A robot's drive wheel hangs on a swinging gearbox; this part closes its right-hand case. Datum: the pivot axis at the case's open rim. Directions: rearward, up, outward.

- Case outline: circles of 15.4 mm radius at the pivot, 18.3 mm at 18.6 and 55.8 rearward. Screw pilots: 11.8 ahead; 46.5 rearward, 15.4 up and down.
- Two 2 mm gear pins, 18.6 and 37.2 rearward, end 2.5 outward. Their gears end 5 and 0.5 inward.
- The arm's outer pivot turns in an 8.3 mm saddle, 7.5 to 10.1 outward; a fixed wall, open round the pivot, stands 4.95 outward at the pivot's height and leans inward 1 degree as it rises.
- A spring hook of 0.9 mm wire pulls 19.4 N rearward, 27 up, 9 ahead, 1 outward.
- A switch plunger, 17.3 above the pivot and 7 inward, must be pushed up as the arm nears its full 30 degree drop.
- Ceiling: 19 to 21 above the pivot, slotted for the spring's lever from 14 ahead to 5.8 rearward, and from 1 inward to 3 outward. The slot's rear end stops the lever, and so the arm, at 30 degrees of drop.
- Dust; 300,000 a year.

Pivot, spring and switch all act on the gearbox's open side, so I make one piece do these jobs as well as close it. Glass-filled nylon bears a constant pull without creeping much, and moulding forms everything in one shot.

The plate is 2 mm thick. The spring's lever, 7 mm wide, lies in the same plane, so the hook does not twist it. From the plate's edge to the hook is about 11 mm: 19.4 x 11 / (2 x 7² / 6) = 13 MPa, low for this material. At full drop the lever's rear edge rests against the slot's end, which pushes against the spring and so eases the root. The blow before that is harder. If the wheel snaps down freely, the spring alone puts up to 19.4 x 14.7 = 285 N mm into the arm. Should lever and housing give 1 mm together, the peak is 2 x 285 / 1 = 570 N, 5 mm above the plate's edge: 570 x 5 / (2 x 7² / 6) = 175 MPa, which can crack this nylon. How far they give is not known, so the first mouldings must show, with the wheel let snap down again and again, that the root holds.

The trunnion is 8 mm across and cored to 4.2 mm, so that it does not sink. A 12 mm shoulder at its root stops 0.35 mm short of the fixed wall where that leans closest.

Inside, 5.6 mm bosses reach to 0.2 mm from each gear and hold the pins' ends in blind 2.04 mm seats. The cam's rim stays at 17.3 mm radius for the first 22 degrees of drop and then rises toward 18.4, under the ceiling. The cam is 8 mm deep and would drag in the mould with straight sides, so they all have 0.55 degrees of draft, with the 17.3 mm kept at the plunger. Its inner face has a radius of 16.2 mm at the root and clears the case by 16.2 x cos 15° - 15.4 = 0.25 mm at its rear end; 16 mm would leave only 0.06 mm, less than mouldings scatter. The rim is then 1 mm thick at its free edge.

The part in CadQuery (millimetres):

```python
"""Right wheel cover.

The origin is on the pivot axis, 16.5 inward of the case's open rim; x points rearward, y down and z outward.
"""

import math
import cadquery as cq


def sin(a):
    return math.sin(math.radians(a))


def cos(a):
    return math.cos(math.radians(a))


def tan(a):
    return math.tan(math.radians(a))


def polar(r, angle, about=(0, 0)):
    return (about[0] + r * cos(angle), about[1] + r * sin(angle))


DRAFT = 1
FINE_DRAFT = 0.55
WALL = 2
SMALL_CLEAR = 2.5
LEAD_IN = 0.3  # chamfer at the mouth of seats and bores
PIN_REST = 2.04
HEAVY, PINION, GEAR = 0.6, 13, 49  # module and teeth of the wheel gearboxes
CASE_X = 125
WHEEL_STAGE = HEAVY * (PINION + GEAR) / 2
WHEEL_ARM = 3 * WHEEL_STAGE
PIVOT_R = 15.4
CASE_R, CASE_DEPTH, GEAR_LEVEL, LEVEL_STEP = 18.3, 16.5, 2.5, 4.5
CASE_SCREWS = [(-11.8, 0), (2.5 * WHEEL_STAGE, 15.4), (2.5 * WHEEL_STAGE, -15.4)]
TRUNNION_D = 8
LEVER = 27
LEVER_W = 7
LEVER_AHEAD = 9  # the spring's lever stands ahead of the pivot, so that it keeps its leverage as the wheel drops
WELL_X = (102.3, 148.6)
DROP_SWITCH = (134.5, -WHEEL_ARM)
DROP_CAM = (17.3, 18.4)
WHEEL_PINS = [(WHEEL_STAGE, 0), (2 * WHEEL_STAGE, 0)]
up = -1

face, tip, (low, high) = CASE_DEPTH + WALL, DROP_SWITCH[0] - CASE_X - 1, DROP_CAM
INWARD = cq.Plane(origin=(0, 0, CASE_DEPTH), xDir=(1, 0, 0), normal=(0, 0, -1))  # its y points up


def level_plane(z):
    return cq.Workplane("XY", origin=(0, 0, z))


def wedge(r, start, end):
    """A slice of a circle, seen from the inside."""
    return (
        cq.Workplane(INWARD)
        .moveTo(0, 0)
        .lineTo(*polar(r, start))
        .threePointArc(polar(r, (start + end) / 2), polar(r, end))
        .close()
    )


# Drop cam
cam_height = CASE_DEPTH - tip
grow = (cam_height - 1) * tan(FINE_DRAFT)  # the cam has its size at the plunger, and is so much larger at its root
rim = wedge(low + grow, 84, 120).extrude(cam_height, taper=FINE_DRAFT)
nose = (  # rises out of the rim at 112 degrees
    cq.Workplane(INWARD)
    .polyline([(0, 0), polar(16.8 + grow, 101), polar(high + grow, 122), polar(high + grow, 128)])
    .close()
    .extrude(cam_height, taper=FINE_DRAFT)
)
clearance = cq.Solid.makeCone(  # 16.2 at the root, to clear the case by 0.25
    16.2 + cam_height * tan(FINE_DRAFT), 16.2, cam_height, cq.Vector(0, 0, tip), cq.Vector(0, 0, 1)
)
cam = rim.union(nose).cut(cq.Workplane(obj=clearance))

# Plate, with the cam's backing and the spring's lever
lean = math.degrees(math.acos((PIVOT_R - CASE_R) / WHEEL_STAGE))
stage = (WHEEL_STAGE, 0)
plate = (
    level_plane(CASE_DEPTH)
    .moveTo(*polar(PIVOT_R, lean))
    .threePointArc((-PIVOT_R, 0), polar(PIVOT_R, -lean))
    .lineTo(*polar(CASE_R, -lean, stage))
    .threePointArc(polar(CASE_R, -(lean + 90) / 2, stage), (WHEEL_STAGE, -CASE_R))
    .lineTo(WHEEL_ARM, -CASE_R)
    .threePointArc((WHEEL_ARM + CASE_R, 0), (WHEEL_ARM, CASE_R))
    .lineTo(WHEEL_STAGE, CASE_R)
    .threePointArc(polar(CASE_R, (lean + 90) / 2, stage), polar(CASE_R, lean, stage))
    .close()
    .extrude(WALL)
)
backing = wedge(high + 0.1, 83, 129).extrude(-WALL)
lever = (
    level_plane(CASE_DEPTH)
    .center(-LEVER_AHEAD, up * (6 + LEVER + 1) / 2)
    .slot2D(LEVER + 1 - 6 + LEVER_W, LEVER_W, 90)
    .extrude(WALL)
)
part = plate.union(backing).union(lever).union(cam)

# Hollow trunnion on its shoulder
part = (
    part.union(level_plane(face).circle(12 / 2).extrude(WELL_X[1] - WALL - 0.6 - CASE_X - face))
    .union(level_plane(face).circle(TRUNNION_D / 2).extrude(26.6 - face, taper=FINE_DRAFT))
    .cut(level_plane(CASE_DEPTH).circle(4.2 / 2).extrude(24.6 - CASE_DEPTH, taper=DRAFT))
)

# Pin seats
part = part.union(level_plane(face).pushPoints(WHEEL_PINS).circle(5.6 / 2).extrude(1.8))
for level, place in enumerate(WHEEL_PINS, 2):
    end = GEAR_LEVEL + level * LEVEL_STEP + 0.2
    height = CASE_DEPTH - end
    boss = (
        cq.Workplane(INWARD)
        .pushPoints([place])
        .circle(5.6 / 2)
        .extrude(height, taper=DRAFT if height > 3 else 0)  # walls to 3 mm go without draft
    )
    seat = level_plane(end).pushPoints([place]).circle(PIN_REST / 2).extrude(face + 0.7 - end)
    mouth = cq.Solid.makeCone(
        PIN_REST / 2 + LEAD_IN, PIN_REST / 2, LEAD_IN, cq.Vector(*place, end), cq.Vector(0, 0, 1)
    )
    part = part.union(boss).cut(seat).cut(cq.Workplane(obj=mouth))

# Screw holes and the spring's hole
part = part.cut(
    level_plane(CASE_DEPTH)
    .pushPoints(CASE_SCREWS + [(-LEVER_AHEAD, up * LEVER)])
    .circle(SMALL_CLEAR / 2)
    .extrude(WALL)
)

result = part
```
